Please design the piece that joins a sweeper's pole to the roof of its head. The pole leans 40 degrees rearward from the roof's upright. Datum: where its axis meets the roof's top face.

The roof is an aluminium extrusion with a top flange 40 mm wide and 2.5 mm thick over a neck 35.5 mm wide; the body swells out again 7 mm down. Beyond about 11 mm from the centreline the roof is 3.5 mm thick, enough for screws. A 23 mm hole lets a 4 mm pull rod through.

The pole ends in a hexagonal peg, 15.05 mm across flats at the datum and widening 0.6 degrees a side over 23 mm, with flats to left and right and its corners rounded to 2.5 mm. It has a tapped M3 hole in each of those flats, 12 mm up. A sliding sleeve starts 29 mm up.

Worst loads: 40 N crosswise 970 mm up the pole, 150 N along it, 2.5 N m of twist. 30,000 a year, used in the wet.

Bending rules this part: 40 N at 0.97 m is 39 N m. I mould it in glass-filled nylon, PA6-GF30, as one saddle and neck.

The saddle slides on along the roof and hooks under both edges of the flange, so bending and lift go into the extrusion over 40 mm of length. Two countersunk ST3.5 screws, 14 mm either side and 12 mm ahead of the datum, stop it sliding and hold it down. It has 0.25 mm of play at mid-length for the extrusion's tolerance, and the draft opens this to 0.46 mm at the ends. Only the screws keep the saddle from rocking in that play, so they take the first of the bending, before the hooks bear, and both must be tight.

The neck is 22 mm across, with about 3.4 mm of wall at the flats. Near its root the bending stress is 39 N m / 770 mm³, about 50 MPa, and a 1.5 mm fillet eases the corner. The hexagonal hole carries twist on its flats; two countersunk M3 screws keep the peg in.

The mould opens along the roof, and a side core at 40 degrees forms the neck's hole. The two ST3.5 holes stand square to the roof, in line with neither, so they are drilled and countersunk after moulding.

CAD program (FreeCAD, mm):

```python
"""Socket. Its z is the pole's axis. The saddle slides on along the roof and hooks under both its edges."""

import math

import FreeCAD as App
import Part
from FreeCAD import Vector

DRAFT = 0.6
SLOPE = math.tan(math.radians(DRAFT))
ROOF_W, ROOF_T = 40, 2.5
NECK_W = 35.5
SOCKET_SCREW = dict(d=3.5, length=9.5, head=7.3, pitch=1.3, pilot=2.9)  # ISO 7050 ST3.5
SOCKET_SCREW_X, SOCKET_SCREW_Y = 14, -12
LEAN = 40
SADDLE_L, SADDLE_T, SKIRT_T, HOOK_T, SADDLE_PLAY = 40, 3, 3, 3, 0.25
SADDLE_R, SKIRT_R = 3, 1.5
SOCKET_D, SOCKET_TOP, CROSS_SCREW_AT, CROSS_SCREW_X = 22, 23, 12, 10
SOCKET_AF = 15
SOCKET_CORNER = 2
SOCKET_FROM = -12
CROSS_SCREW = dict(d=3, length=6, head=6.72)  # ISO 10642 M3, one on each side
SOCKET_SCREWS = [(x, SOCKET_SCREW_Y) for x in (-SOCKET_SCREW_X, SOCKET_SCREW_X)]
LEVEL = App.Placement(Vector(0, 0, 0), App.Rotation(Vector(1, 0, 0), LEAN))
SOCKET_SEATS = [LEVEL * App.Placement(Vector(x, y, SADDLE_T), App.Rotation()) for x, y in SOCKET_SCREWS]
CROSS_SEATS = [
    App.Placement(Vector(0, 0, CROSS_SCREW_AT), App.Rotation(Vector(0, 1, 0), turn))
    * App.Placement(Vector(0, 0, CROSS_SCREW_X), App.Rotation())
    for turn in (90, -90)
]


def turned(*corners):
    """A solid of revolution about z, from its corners (radius, z)."""
    points = [Vector(r, 0, z) for r, z in corners]
    face = Part.Face(Part.makePolygon(points + points[:1]))
    return face.revolve(Vector(0, 0, 0), Vector(0, 0, 1), 360)


def rounded(corners):
    """A closed wire through corners (point, radius), sharp where the radius is 0."""
    edges = []
    for i, (point, r) in enumerate(corners):
        before = (corners[i - 1][0] - point).normalize()
        after = (corners[(i + 1) % len(corners)][0] - point).normalize()
        half = before.getAngle(after) / 2
        start = point + before * (r / math.tan(half))
        end = point + after * (r / math.tan(half))
        if i == 0:
            first = start
        else:
            edges.append(Part.LineSegment(last, start).toShape())
        if r > 0:
            middle = point + (before + after).normalize() * (r / math.sin(half) - r)
            edges.append(Part.Arc(start, middle, end).toShape())
        last = end
    edges.append(Part.LineSegment(last, first).toShape())
    return Part.Wire(edges)


def hexagon(af, start, end, corner=0.3):
    """A drafted hexagon along z, flats toward x, that is af across at its start and widens toward its end."""
    angles = [math.radians(30 + 60 * i) for i in range(6)]
    sections = []
    for z in (start, end):
        growth = (z - start) * SLOPE
        r = (af + 2 * growth) / math.sqrt(3)
        sections.append(rounded([(Vector(r * math.cos(a), r * math.sin(a), z), corner + growth) for a in angles]))
    return Part.makeLoft(sections, True, True)


def screw_seat(screw, depth):
    """A countersunk clearance hole, down from z = 0."""
    r, head = screw["d"] / 2 + 0.15, screw["head"] / 2
    return turned((0, 30), (head, 30), (head, 0), (r, r - head), (r, -depth), (0, -depth))


def socket_core():
    return hexagon(SOCKET_AF + 2 * SOCKET_FROM * SLOPE, SOCKET_FROM, 3 * SOCKET_TOP, SOCKET_CORNER)


drilled = True

y, hook = ROOF_W / 2 + SADDLE_PLAY, ROOF_T + SADDLE_PLAY
side, bottom, neck = y + SKIRT_T, -(hook + HOOK_T), (NECK_W + 1) / 2


def saddle_section(x):
    """The saddle's outline at x, before it leans. It gets thinner toward +x."""
    inset = x * SLOPE
    inner_r = (x + SADDLE_L / 2) * SLOPE
    right = [
        (side - inset, SADDLE_T - inset, SADDLE_R - inset),
        (side - inset, bottom + inset, SKIRT_R - inset),
        (neck + inset, bottom + inset, 0),
        (neck + inset, -hook - inset, 0),
        (y + inset, -hook - inset, inner_r),
        (y + inset, inset, inner_r),
    ]
    left = [(-across, up, r) for across, up, r in reversed(right)]
    return rounded([(Vector(x, across, up), r) for across, up, r in right + left])


# Only the half at +x is kept, the rest carries the fillet around the pole
saddle = Part.makeLoft([saddle_section(-15), saddle_section(SADDLE_L / 2)], True, True)
saddle = saddle.rotated(Vector(0, 0, 0), Vector(1, 0, 0), LEAN)

above_saddle = Part.makeBox(100, 100, 100, Vector(-50, -50, SADDLE_T / 2))
above_saddle = above_saddle.rotated(Vector(0, 0, 0), Vector(1, 0, 0), LEAN)
pole = Part.makeCylinder(SOCKET_D / 2, 2 * SOCKET_TOP, Vector(0, 0, -SOCKET_TOP))
pole = pole.rotated(Vector(0, 0, 0), Vector(0, 0, 1), 90).common(above_saddle)

socket = saddle.fuse(pole)
pole_foot = [
    edge
    for edge in socket.Edges
    if edge.BoundBox.ZMax < SOCKET_TOP - 1
    and all(abs(math.hypot(p.x, p.y) - SOCKET_D / 2) < 0.01 for p in edge.discretize(7))
]
socket = socket.makeFillet(1.5, pole_foot)
socket = socket.common(Part.makeBox(100, 200, 200, Vector(0, -100, -100)))
socket = socket.fuse(socket.mirror(Vector(0, 0, 0), Vector(1, 0, 0))).removeSplitter()
socket = socket.cut(socket_core())
if drilled:
    for seat in SOCKET_SEATS:
        hole = screw_seat(SOCKET_SCREW, SADDLE_T + 1)
        hole.Placement = seat
        socket = socket.cut(hole)
for seat in CROSS_SEATS:
    hole = screw_seat(CROSS_SCREW, CROSS_SCREW_X)
    hole.Placement = seat
    socket = socket.cut(hole)

result = socket
Part.show(result)
```
